- Carries the push of a left hip drive from a hinge beside the hip to the front of the thigh.
- Datum: hinge centre; x forward, y outward, z up, in mm.
- Hinge: fork gap 34.6 along x, 6 mm pin, two flanged bushes 8 outside, 8 long, flanges 12 x 1. The leg swings freely 90° out and 60° in, and must stop there. The fork's floor is 8.5 above the pin; the lever's plate faces outward 2.8 inboard of it.
- Cuff pivot: a stud along x at (70, -88, -269), with a flat-sided neck 6.9 along y by 5.4 along z, clamped by an M5 nut.
- The thigh, 140 across, is centred at x = -30, y = -88 there. A cuff on it reaches radius 80.
- 54 N at the pivot, forward or back.
- Worn outdoors, knocked about. 500 a year.

54 N at 269 mm bends the strut with 14.5 N m at the hinge, fore and aft. So the blade starts 31 mm wide in that direction. It then has to lie flat across the thigh's front, so it twists through 90° on the way down while it moves 70 mm forward and 88 mm inward.

Milling that from solid would waste most of the block, and a bent tube can't change its section. Investment casting in A356 gives the form directly, and paint protects it. The thigh's side is hollowed, which leaves 3.5 to 5 mm in the middle of the blade along most of its length and saves weight.

The hinge eye is 32 mm long and bored for pressed bushes. Two heels beside it meet the fork and the lever as end stops. At the tip, a disc 25 mm across and 10 mm thick has a 7 x 5.5 mm slot that keeps the stud from turning.

CAD program (CadQuery, mm):

```python
"""Strut left."""

import math
import cadquery as cq

ABDUCTION_RANGE = (-60, 90)
LEAD = 0.3
PINCH = 0.02
HINGE_R = 64
FORK_ROOT = 55.5
CRANK_FACE = -2.8
BUSH = (8, 12, 8, 1)
EYE_D = 14
EYE_W = 32
HEEL_W, HEEL_REACH = 12, 11
STRUT_ROWS = [(2, 0, 0, 31, 12, 0), (30, -1, 0, 31, 11, 0), (65, -2, 1, 28, 10, 3), (100, -1, 4, 25, 10, 10), (130, 6, 8, 25, 10, 20),
              (166, 23, 19, 27, 10, 40), (208, 46, 42, 29, 9, 62), (236, 61, 69, 29, 9, 80), (255, 68, 85, 26, 9, 88), (269, 70, 88, 23, 8, 90)]
FLUTE = [0, 7.5, 6, 6, 5.5, 5, 4.5, 4.5, 1.5, 0]  # depth of the hollow on the thigh's side, for each row
TIP_DROP, TIP_X, TIP_Y = STRUT_ROWS[-1][:3]
TIP_D, TIP_T = 25, 10
TENON = (7, 5.5, 1.5)


def polar(radius, angle):
    return radius * math.cos(math.radians(angle)), radius * math.sin(math.radians(angle))


def circle_of(radius, count, start=0):
    return [polar(radius, start + 360 * k / count) for k in range(count)]


def strut_section(row, flute):
    drop, x, y, width, thickness, twist = row
    points = [cq.Vector(u * width / 2, v * thickness / 2 - flute * max(v, 0) ** 3) for u, v in circle_of(1, 16, -90)]
    right, left = cq.Vector(1, 0), cq.Vector(-1, 0)
    outline = cq.Wire.combine([
        cq.Edge.makeSpline(points[:9], tangents=[right, left]),
        cq.Edge.makeSpline(points[8:] + points[:1], tangents=[left, right]),
    ])[0]
    section = cq.Face.makeFromWires(outline).clean()
    plane = cq.Plane((x, y, -drop), polar(1, twist), (0, 0, 1))
    return section.moved(cq.Location(plane)).outerWire()


def strut_casting():
    tip = (
        cq.Workplane("YZ", origin=(TIP_X, TIP_Y, -TIP_DROP))
        .cylinder(TIP_T, TIP_D / 2)
        .edges("%CIRCLE")
        .fillet(3)
    )
    blade = cq.Solid.makeLoft([strut_section(row, flute) for row, flute in zip(STRUT_ROWS, FLUTE)])
    eye = cq.Workplane("ZY").cylinder(EYE_W, EYE_D / 2)
    outward, inward = -CRANK_FACE - 0.1, (HINGE_R - FORK_ROOT - 0.1) / math.sin(math.radians(-ABDUCTION_RANGE[0]))
    # two heels that meet the lever and its fork at the two ends of the leg's swing
    heels = (
        cq.Workplane("YZ", origin=(-HEEL_W / 2, 0, 0))
        .polyline([(-HEEL_REACH, outward), (-HEEL_REACH, 0), (-4, -8), (4, -8), (inward, -2.5), (inward, 0), (4, outward)])
        .close()
        .extrude(HEEL_W)
    )
    return cq.Workplane(obj=blade).union(eye).union(heels).union(tip)


def make_strut_right():
    bore = cq.Workplane("YZ").cylinder(EYE_W, (BUSH[0] - PINCH) / 2)
    tenon = (
        cq.Workplane("XY", origin=(TIP_X, TIP_Y, -TIP_DROP))
        .box(2 * TIP_T, TENON[0], TENON[1])
        .edges("|X")
        .fillet(TENON[2])
    )
    return (
        strut_casting()
        .cut(bore)
        .edges("%CIRCLE")
        .filter(lambda e: abs(e.radius() - BUSH[0] / 2) < PINCH)
        .chamfer(LEAD)
        .cut(tenon)
    )


piece = make_strut_right()

result = piece.mirror("XZ")
```
